Technicians bleed air from a full coolant header at 3.5 bar, standing next to live servers. The moving part of the bleed valve sits in the header's cap. Heights are from the cap's underside.

- The cap is tapped M8 x 1.25 up to 9.2 mm, then bored 9 mm to 12.3 mm. It widens to 12 mm at 14.5 mm and runs so to its top at 24 mm.
- A 2 mm outlet to a hose leaves the bore 15.8 mm up.
- Below the cap is a free space 16 mm across.
- Shut, it must hold 18 bar. Open, coolant may leave only by the outlet.
- It must not come out by being turned too far.
- Worked with a common hand tool.
- Water with glycol, 65 °C; 1,000 a year.

Two O-rings share the work. The lower one, in the 9 mm bore, shuts the valve. The upper one, in the 12 mm bore, stays sealed all the time, so nothing can spray past the head.

Three turns lift the screw 3.75 mm. That carries the lower ring from 11.5 to 15.25 mm, clear of its bore, while the upper ring reaches only 22.35 mm.

The M8 thread fills its hole, so air needs a way through the screw. A 2.5 mm hole runs up from the tip and meets a 1.5 mm cross hole in the neck above the thread.

The tip reaches 5.8 mm below the cap and has a groove for a bought clip, 11 mm wide. The clip meets the cap's underside after the third turn and stops the screw there.

The ring grooves leave 1.25 mm between floor and bore for a 1.5 mm cord, a 17% squeeze. The 27 mm head stops on the cap and has a socket for a 6 mm hexagon key. The piece is turned from 316, with the socket broached.

The model, in FreeCAD:

```python
"""Vent screw."""

import FreeCAD as App
import Part
from FreeCAD import Vector
from math import cos, radians, sin, tan

EDGE = 0.3
STUD_LEAD = 1
RING_W = 2
SLIDE_PLAY = 0.1
CAP_L = 24
VENT_D, VENT_T, DISC_BEVEL = 27, 3, 0.6
VENT_KEY, VENT_KEY_L, VENT_THREAD, VENT_PITCH, VENT_TURNS, VENT_RELIEF_Z = 6, 4, 8, 1.25, 3, 7.2
VENT_BORE = 9
VENT_SEAL_Z = 11.5
VENT_PISTON_Z = 9.7
STEM_BORE, STEM_SEAL_Z, STEM_PISTON_Z = 12, 18.6, 16.9
VENT_RING_DEPTH, VENT_NECK, VENT_TIP, BLEED_D, BLEED_CROSS, BLEED_Z = 1.25, 6.2, -5.8, 2.5, 1.5, 8.4
CLIP_D = 11
CLIP_GROOVE = 5
CLIP_T = 0.7
CLIP_PLAY = 0.05
CLIP_Z = -VENT_TURNS * VENT_PITCH


def slope(angle):
    return tan(radians(angle))


def disc(d, z, bevel):
    return [(d, z - bevel), (d - 2 * bevel, z)]


def lead_in(d, z, bevel):
    return [(d - 2 * bevel, z), (d, z + bevel)]


def drilled_end(d, z):
    return [(d, z), (0, z - d / 2 * slope(20))]


def ring_groove(bore, z, depth):
    low, high = z - RING_W / 2, z + RING_W / 2
    return [(bore - 2 * depth, low), (bore, low), (bore, high), (bore - 2 * depth, high)]


VENT_STUD = [*lead_in(VENT_NECK, VENT_TIP, EDGE), (VENT_NECK, 0), (VENT_THREAD, STUD_LEAD / 2),
             (VENT_THREAD, VENT_RELIEF_Z), (VENT_NECK, VENT_RELIEF_Z), (VENT_NECK, VENT_PISTON_Z)]
VENT_SKIN = [(VENT_BORE - SLIDE_PLAY, VENT_PISTON_Z), (VENT_BORE - SLIDE_PLAY, STEM_PISTON_Z), (STEM_BORE - SLIDE_PLAY, STEM_PISTON_Z),
             (STEM_BORE - SLIDE_PLAY, CAP_L), (VENT_D, CAP_L)]
VENT_RINGS, VENT_TOP = [(VENT_BORE, VENT_SEAL_Z), (STEM_BORE, STEM_SEAL_Z)], CAP_L + VENT_T


def turned(*outline):
    """Turned piece from its half section, given as diameters and heights."""
    points = [Vector(d / 2, 0, z) for d, z in outline]
    half = Part.Face(Part.makePolygon(points + points[:1]))
    return half.revolve(Vector(0, 0, 0), Vector(0, 0, 1), 360)


def hexagon(flats, z):
    corners = [Vector(*polar(flats / 2 / cos(radians(30)), angle), z) for angle in range(0, 360, 60)]
    return Part.Face(Part.makePolygon(corners + corners[:1]))


def key_pilot(flats, top, depth):
    """Drilled hole for a broached socket, with room for the chips."""
    return [(flats, top), *drilled_end(flats, top - depth - 0.5)]


def polar(radius, angle):
    return radius * cos(radians(angle)), radius * sin(radians(angle))


low = CLIP_Z - CLIP_T - CLIP_PLAY
vent = turned((0, VENT_TIP), *VENT_STUD, *VENT_SKIN, *disc(VENT_D, VENT_TOP, DISC_BEVEL), *key_pilot(VENT_KEY, VENT_TOP, VENT_KEY_L))
vent = vent.cut(hexagon(VENT_KEY, VENT_TOP).extrude(Vector(0, 0, -VENT_KEY_L)))
for ring in VENT_RINGS:
    vent = vent.cut(turned(*ring_groove(*ring, VENT_RING_DEPTH)))
vent = vent.cut(turned((CLIP_GROOVE, low), (CLIP_D, low), (CLIP_D, CLIP_Z), (CLIP_GROOVE, CLIP_Z)))
vent = vent.cut(Part.makeCylinder(BLEED_D / 2, VENT_PISTON_Z - VENT_TIP, Vector(0, 0, VENT_TIP)))
vent = vent.cut(
    Part.makeCylinder(BLEED_CROSS / 2, 2 * VENT_NECK, Vector(-VENT_NECK, 0, BLEED_Z), Vector(1, 0, 0))
)

result = vent.removeSplitter()
Part.show(result)
```
